The tank of a spraying drone hangs between two level bars, one on each side, that run from the front leg to the rear leg. This part is one of those bars.

- Each end takes a plug with a flat tongue, pinned to a leg clamp. The pins are 259.8 mm apart, and the plugs' shoulders are 221.8 mm apart.
- Two hangers clamp round the bar, 90 mm either side of its middle. Each is 16 mm wide.
- Plugs and hangers will be machined to suit the bar.
- On a hard landing most of the full tank's load can fall on one hanger: 850 N, downward.
- The hangers must slide on from an end and turn to meet the tank.
- Wet with spray and washed daily. The drone's mass matters.
- 200 a year.

The hangers have to slide and turn, so the bar is round and plain from end to end. A tube saves mass and gives the end plugs a bore to be bonded into. I saw it 221.8 mm long from 19.05 × 1.5 mm 6061-T6 tube and anodise it. Nothing else is done to it.

The worst case is 850 N on one hanger, 40 mm from the nearer pin. That pin takes 719 N, and the bending moment is 719 × 40 = 28.8 N m. With a section modulus of 337 mm³ the stress is 85 MPa, about a third of yield.

A 12.7 × 1 mm tube would be lighter, but with 100 mm³ it would reach 288 MPa and bend for good. There are no cross holes to weaken the bar, since the hangers hold by clamping.

CAD program (FreeCAD, mm):

```python
"""Side rail."""

import FreeCAD as App
import Part
from FreeCAD import Vector

AXIS_Z = 780
PLATE_T = 3
ROOT_H = 24
DECK_LOW = AXIS_Z - ROOT_H
BELLY = DECK_LOW - PLATE_T
BAR_D = 19.05
BAR_WALL = 1.5
FOAM_D = 40
LEG_TOP, LEG_FOOT = Vector(130, 104, BELLY), Vector(345, 215, FOAM_D / 2)
LEG_WAY = (LEG_FOOT - LEG_TOP).normalize()
CLAMP_REACH = 28
TONGUE_L = 15
COLLAR_L = 4
HANGER_REACH = 27
TANK = [(180, 70, 56, 24, 18), (405, 207, 190, 48, 36), (568, 172, 122, 36, 27)]
INSERT_FLANGE = 2
Y = Vector(0, 1, 0)
SIDES = (-1, 1)


def mirrored(v, sx, sy):
    return Vector(v.x * sx, v.y * sy, v.z)


def on_leg(sx, sy, z):
    return mirrored(LEG_TOP + LEG_WAY * ((z - LEG_TOP.z) / LEG_WAY.z), sx, sy)


def across(axis, toward):
    return (toward - axis * toward.dot(axis)).normalize()


def clamp_pin(sx, sy, pin_z, toward):
    """The bolt of a clamp on a leg, its ears turned toward a bar, at the given height."""
    up = mirrored(LEG_WAY, sx, sy) * -1
    ears = across(up, toward)
    return on_leg(sx, sy, pin_z - CLAMP_REACH * ears.z) + ears * CLAMP_REACH


def strut_length(a, b):
    """The cut length of a tube between two clamp bolts."""
    return (b - a).Length - 2 * (TONGUE_L + COLLAR_L)


SUMP, SHOULDER = TANK[0], TANK[1]
FLANK = Vector(SHOULDER[0] - SUMP[0], 0, SUMP[1] - SHOULDER[1]).normalize()
RAIL_Z = LEG_TOP.z + LEG_WAY.z * (HANGER_REACH + INSERT_FLANGE - (LEG_TOP - Vector(SHOULDER[1], 0, SHOULDER[0])).dot(FLANK)) / LEG_WAY.dot(FLANK)
RAIL_PINS = [clamp_pin(-1, sy, RAIL_Z, Y * -sy) for sy in SIDES]
RAIL_L = strut_length(*RAIL_PINS)


def tube(d, wall, start, end):
    base = Vector(0, 0, start)
    outer = Part.makeCylinder(d / 2, end - start, base)
    bore = Part.makeCylinder(d / 2 - wall, end - start, base)
    return outer.cut(bore)


d = BAR_D
wall = BAR_WALL
length = RAIL_L

result = tube(d, wall, 0, length)
Part.show(result)
```
